- Joins the two rings that hold a glue syringe upright, and keeps them in line.
- Datum: the syringe's axis, and z = 0 at the underside of the upper ring. "Behind" means away from the operator.
- Upper ring: its tail is 26 mm wide and ends 33 mm behind the axis. Two M4 screws come down through it at x ±8, 28 mm behind the axis, and reach 10.5 mm below it.
- Lower ring: top face at z -60, tail 26 mm wide, ending 25 mm behind the axis. Two M3 screws come up through it at x ±7, 20.5 mm behind the axis, and reach 7.5 mm above it.
- The syringe's barrel is 25.4 mm across.
- A full syringe weighs about 0.1 kg and is accelerated at 3 m/s².
- 200 a year, in view of the operator and wiped clean of glue.

With 0.1 kg to carry, strength decides nothing. Threads and clearances set the sizes.

The front face stands 16 mm behind the axis, 3.3 mm clear of the barrel, so a syringe slides in without rubbing. At the top the stem is 17 mm thick and ends flush with the upper ring's tail. At the bottom it is 9 mm, flush with the lower one. That still leaves 3 mm of metal on either side of the M3 threads. A sloping back joins the two thicknesses, with a 20 mm radius at the knee, and keeps the end near the workpiece slim.

The ends are 60 mm apart and parallel, because they alone set the rings' distance and keep them from tilting. Sideways they hold nothing: the rings' screw holes are 4.5 and 3.4 mm wide, so the upper ring can shift by 0.25 mm and the lower by 0.2 mm either way. Swinging on their screws, they can carry their bores 0.9 and 0.6 mm off the axis, and a syringe would still go in, but lean. Before tightening the screws, set both tails flush with the stem's sides and back, using a straightedge. Threads are 12 mm deep at the top and 10 mm at the bottom, a little more than the screws reach.

It is milled from aluminium bar, 26 mm wide like the tails, and anodised so that glue wipes off.

The model, in CadQuery:

```python
"""Holder stem, drawn in the coordinates of the machine's head: x runs from the head's middle, y rearward and z up.

The syringe's axis is at x = 0, y = 392, and the underside of the upper ring at z = 357.
"""

import cadquery as cq

PITCH = {3: 0.5, 4: 0.7, 5: 0.8, 6: 1.0, 8: 1.25}  # ISO metric coarse
TAP_DRILL = {3: 2.5, 4: 3.3, 5: 4.2, 6: 5.0, 8: 6.8}


def pair(half, about=0):
    return about - half, about + half


PLATE_Y = 425
PLATE_LOW = 365
BAR_T = 10
STEM_W, STEM_Y, STEM_LOW, STEM_KNEE, STEM_TOE, RING_T = 26, 408, 297, 322, 417, 8
STEM_TOP = PLATE_LOW - RING_T
STEM_SCREWS, TOE_SCREWS = (pair(8), PLATE_Y - BAR_T / 2), (pair(7), 412.5)


def tap_blind(body, plane, spots, size, depth):
    return (
        body.copyWorkplane(plane)
        .pushPoints(spots)
        .cboreHole(TAP_DRILL[size], size, depth, depth + 3 * PITCH[size])
    )


stem = (
    cq.Workplane("YZ")
    .polyline([(STEM_Y, STEM_LOW), (STEM_TOE, STEM_LOW), (PLATE_Y, STEM_KNEE), (PLATE_Y, STEM_TOP), (STEM_Y, STEM_TOP)])
    .close()
    .extrude(STEM_W / 2, both=True)
    .edges(cq.selectors.NearestToPointSelector((0, PLATE_Y, STEM_KNEE)))
    .fillet(20)
)

xs, y = STEM_SCREWS
stem = tap_blind(stem, cq.Workplane("XY", origin=(0, y, STEM_TOP)), [(x, 0) for x in xs], 4, 12)

# seen from below, the plane's second coordinate is x
xs, y = TOE_SCREWS
stem = tap_blind(stem, cq.Workplane("YX", origin=(0, y, STEM_LOW)), [(0, x) for x in xs], 3, 10)

result = stem
```
